Outer half of a dancing toy's gearbox. It closes the gears in and carries a leg's guide and an arm's inner bearing.

Places are (forward, up) from the crank axis; depths run outward from the joint, in mm.
- Crank journal, 7 across: (0, 0), 8.4 to 10.8 deep.
- Gear pins, 1.5 across: (0, 12.6), ending 8 deep, its gear's hub at 5.2; (11.5, 12.6), ending 10.5 deep, hub at 8.9.
- The latter's wheel: 18.7 across, 5.4 to 8 deep.
- Motor: (11.5, 23.6), face on the joint, boss 6.1 x 1.6, pinion to 9.8 deep.
- Leg plate with 4.8 slot: (21, 0), 14 to 17 deep, kept on by a 2.3 x 5 thread-forming screw with a 7 washer head.
- Arm shaft, 8 across: (-1.5, 43.5), 6.3 to 10.8 deep.
- Other half: 4.6 spigots with pilots for 2.3 x 8 screws, heads 4.4 across, at (-7.7, 31.6), (21, 31.6), (21, -7.5).
- Body's seat: -12.7 to 26 forward, -12.5 to 36.6 up, 10.6 deep.
- 90 N pull on leg or arm; 200,000 yearly.

Bearings, pin seats and motor seat must keep their places to each other, so one ABS moulding holds them all. It is a tub with 1.5 mm walls that fills the seat, and everything in it follows one pull.

The crank runs in a 7.1 mm bore, thickened inward to 2.2 mm. Both gear pins end in blind holes, which shut them in; the one that reaches further out needs a cap on the outside. A collar takes the motor's boss and sets the pinion's mesh. It is cut away where the wheel passes, and its hollow leaves 1.2 mm beyond the pinion for the shaft's end play.

The leg rides on a 4.6 mm peg with a thicker foot, and a gusset above takes its load. The arm's ear is 4 mm thick and stands above the tub. The space between it and the joint is left open, so the core forms it without a slide.

Three wells sink the screw heads to 3 mm from the joint, and sockets at their feet take the spigots.

CAD program (CadQuery, mm):

```python
"""Gear cover.

x runs forward, y up and z outward from the joint. The crank axis, from which the brief measures, is at (1.5, 82).
"""

import math
import cadquery as cq

DRAFT = 1  # degrees, on the foot of the leg's peg
PIN_DRAFT = 0.6  # on walls, ribs, bosses and bores
SEAM_DRAFT = 2  # on the ear, the room under it and the outside caps
FAR = 46  # deeper than any shell
RIB = 1.4
LEAD_IN = 0.3
PILOT_D = 1.8
CLEAR_D = 2.6
WELL_D, WELL_TUBE_D, WELL_SEAT = 4.8, 7.2, 3  # a screw's well, and its floor's depth from the seam
BOSS_D, SPIGOT = 4.6, 1.2  # the boss that takes the screw, and how far it enters the well's tube
MODULE = 0.5
OUTPUT_MODULE = 0.6
WHEEL_FORM = (-0.5, 0.7, 1.75)
PINION_TEETH, FIRST_TEETH, SECOND_TEETH, OUTPUT_TEETH = 8, 36, 38, 34  # 91:1
CRANK = (1.5, 82)
SECOND = (CRANK[0], CRANK[1] + OUTPUT_MODULE * (PINION_TEETH + OUTPUT_TEETH) / 2)
FIRST = (SECOND[0] + MODULE * (PINION_TEETH + SECOND_TEETH) / 2, SECOND[1])
MOTOR = (FIRST[0], FIRST[1] + MODULE * (PINION_TEETH + FIRST_TEETH) / 2)
PEG_REACH = 21
PEG = (CRANK[0] + PEG_REACH, CRANK[1])
CASE_REAR, CASE_FRONT, CASE_LOW, CASE_HIGH, CASE_R = -11.2, 27.5, 69.5, 118.6, 5
CASE_X, CASE_WALL, CASE_SPLIT = 18.6, 1.5, 8
CASE_SCREWS = [(CASE_REAR + CASE_R, CASE_HIGH - CASE_R), (CASE_FRONT - CASE_R, CASE_HIGH - CASE_R), (CASE_FRONT - CASE_R, CASE_LOW + CASE_R)]
MOTOR_BOSS = 6.1
MOTOR_RELIEF = 19
AXLE_D = 1.5
AXLE_POST = 3.6
AXLE_ENDS = {FIRST: 18.5, SECOND: 16}
SECOND_X = (3.3, 10.2, 12.8, 13.2)
JOURNAL_PLAY = 0.1
JOURNAL_D = 7
JOURNAL_X = 16.4
PIVOT_D, PIVOT_PLAY = 4.6, 0.2
LEG_X = 22
LEG_T = 3
LINK_X = LEG_X + LEG_T + PIVOT_PLAY
EAR_R, EAR_T = 6.6, 4  # on each half of the case; it carries the inner end of a rocker
SHOULDER_Z = 125.5
ROCKER_END_D = 8


def slope(degrees):
    return math.tan(math.radians(degrees))


def post(at, d, z0, z1, draft=0):
    """A round pin, d across at z0, that leans in by its draft toward z1."""
    foot, way, long = cq.Vector(*at, z0), cq.Vector(0, 0, math.copysign(1, z1 - z0)), abs(z1 - z0)
    if draft:
        pin = cq.Solid.makeCone(d / 2, d / 2 - long * slope(draft), long, foot, way)
    else:
        pin = cq.Solid.makeCylinder(d / 2, long, foot, way)
    return cq.Workplane(obj=pin)


def peg(at, d, z0, z1, draft=0):
    """A post with a lead-in at its tip."""
    shoulder = z1 - math.copysign(LEAD_IN, z1 - z0)
    tip = post(at, d - 2 * abs(shoulder - z0) * slope(draft), shoulder, z1, 45)
    return post(at, d, z0, shoulder, draft).union(tip)


def mouth(at, d, z, way):
    """The lead-in of a bore that runs from z up (1) or down (-1)."""
    return post(at, d + 2 * LEAD_IN, z, z + way * (LEAD_IN + 0.1), 45)


def pad(at, w, h, z0, z1, draft=0):
    """A block, w x h at z0, that leans in by its draft toward z1."""
    lean = abs(z1 - z0) * slope(draft)
    return (
        cq.Workplane("XY", origin=(*at, z0))
        .rect(w, h)
        .workplane(offset=z1 - z0)
        .rect(w - 2 * lean, h - 2 * lean)
        .loft(ruled=True)
    )


def case_tub(deep, wall=0):
    outline = (
        cq.Sketch()
        .push([((CASE_REAR + CASE_FRONT) / 2, (CASE_LOW + CASE_HIGH) / 2)])
        .rect(CASE_FRONT - CASE_REAR - 2 * wall, CASE_HIGH - CASE_LOW - 2 * wall)
        .reset()
        .vertices("<X and <Y")
        .fillet(12 - wall)
        .reset()
        .vertices(">X or >Y")
        .fillet(CASE_R - wall)
        .reset()
    )
    return cq.Workplane("XY").placeSketch(outline).extrude(deep - wall, taper=PIN_DRAFT)


ROCKER = (0, SHOULDER_Z)


def under_ear(deep):
    """The room between the case's joint and an ear."""
    return pad((0, CASE_HIGH + EAR_R + 1), 2 * EAR_R + 2.4, 2 * EAR_R + 8, 0, deep - EAR_T, SEAM_DRAFT)


def case_outside(deep):
    """A half of the case with the crank's bearing, the leg's guide peg and the rocker's ear; z runs outward from the joint."""
    shoulder, end = deep + LEG_X - 0.1 - CASE_X, deep + LINK_X - 0.1 - CASE_X
    journal, rocker_end = JOURNAL_D + JOURNAL_PLAY, ROCKER_END_D + PIVOT_PLAY
    ear_foot = CASE_HIGH - 1 - SHOULDER_Z
    ear = (
        cq.Workplane("XY", origin=(*ROCKER, deep - EAR_T))
        .moveTo(-EAR_R, ear_foot)
        .lineTo(EAR_R, ear_foot)
        .lineTo(EAR_R, 0)
        .threePointArc((0, EAR_R), (-EAR_R, 0))
        .close()
        .extrude(EAR_T, taper=SEAM_DRAFT)
    )
    return (
        case_tub(deep)
        .union(post(PEG, PIVOT_D + 2.2, deep, shoulder, DRAFT))
        .union(pad((PEG[0], PEG[1] + 7), RIB, 12, deep, shoulder - 0.5, PIN_DRAFT))  # a gusset takes the peg's load
        .union(peg(PEG, PIVOT_D, shoulder, end, PIN_DRAFT))
        .cut(post(PEG, PILOT_D, end, deep - CASE_WALL, PIN_DRAFT))
        .cut(post(CRANK, journal, deep - CASE_X + JOURNAL_X, deep))
        .cut(mouth(CRANK, journal, deep, -1))
        .union(ear)
        .union(under_ear(deep).intersect(pad((0, CASE_HIGH - 0.45), 30, 1, 0, deep, -PIN_DRAFT)))  # under the ear the wall leans the other way
        .cut(post(ROCKER, rocker_end, deep - EAR_T, deep, -PIN_DRAFT))
        .cut(mouth(ROCKER, rocker_end, deep, -1))
    )


COVER_DEEP = CASE_X - CASE_SPLIT


def gear_cover_skin():
    skin = (
        case_outside(COVER_DEEP)
        .union(post(FIRST, BOSS_D, COVER_DEEP, COVER_DEEP + CASE_WALL, SEAM_DRAFT))  # caps over the first gear's pin and the motor's pinion
        .union(post(MOTOR, MOTOR_BOSS + 3, COVER_DEEP, MOTOR_RELIEF - CASE_SPLIT + CASE_WALL, SEAM_DRAFT))
    )
    # Screw wells, with the clearance hole in their floor.
    for at in CASE_SCREWS:
        skin = skin.cut(post(at, WELL_D, WELL_SEAT, FAR, -PIN_DRAFT)).cut(post(at, CLEAR_D, SPIGOT, WELL_SEAT))
    return skin


def gear_cover_room():
    floor, post_end = COVER_DEEP - CASE_WALL, SECOND_X[3] + 0.15 - CASE_SPLIT
    first_wheel = post(FIRST, MODULE * (FIRST_TEETH + 2 * WHEEL_FORM[1]) + 0.5, floor, 0, -PIN_DRAFT)
    room = (
        case_tub(COVER_DEEP, CASE_WALL)
        .cut(post(CRANK, JOURNAL_D + 3, JOURNAL_X - CASE_SPLIT, floor))
        .cut(post(SECOND, AXLE_POST, post_end, floor, -PIN_DRAFT))
        # A collar bears on the motor's front and reaches two thirds round its boss, which sets the pinion's mesh.
        .cut(post(MOTOR, MOTOR_BOSS + 3, 0.05, floor, -PIN_DRAFT).cut(first_wheel))
        .union(post(MOTOR, MOTOR_BOSS + 0.1, 0, MOTOR_RELIEF - CASE_SPLIT, PIN_DRAFT))
        .union(mouth(MOTOR, MOTOR_BOSS + 0.1, 0.05, 1))
    )
    for at in CASE_SCREWS:
        room = room.cut(post(at, WELL_TUBE_D + 0.4, 0, floor, -PIN_DRAFT).cut(post(at, BOSS_D + 0.2, 0, SPIGOT)))
    for at, end in AXLE_ENDS.items():
        room = room.union(post(at, AXLE_D + 0.06, 0, end + 0.1 - CASE_SPLIT))
    return room.union(mouth(FIRST, AXLE_D, floor, 1)).union(mouth(SECOND, AXLE_D, post_end, 1))


skin = gear_cover_skin()
room = gear_cover_room()

result = skin.cut(room)
```
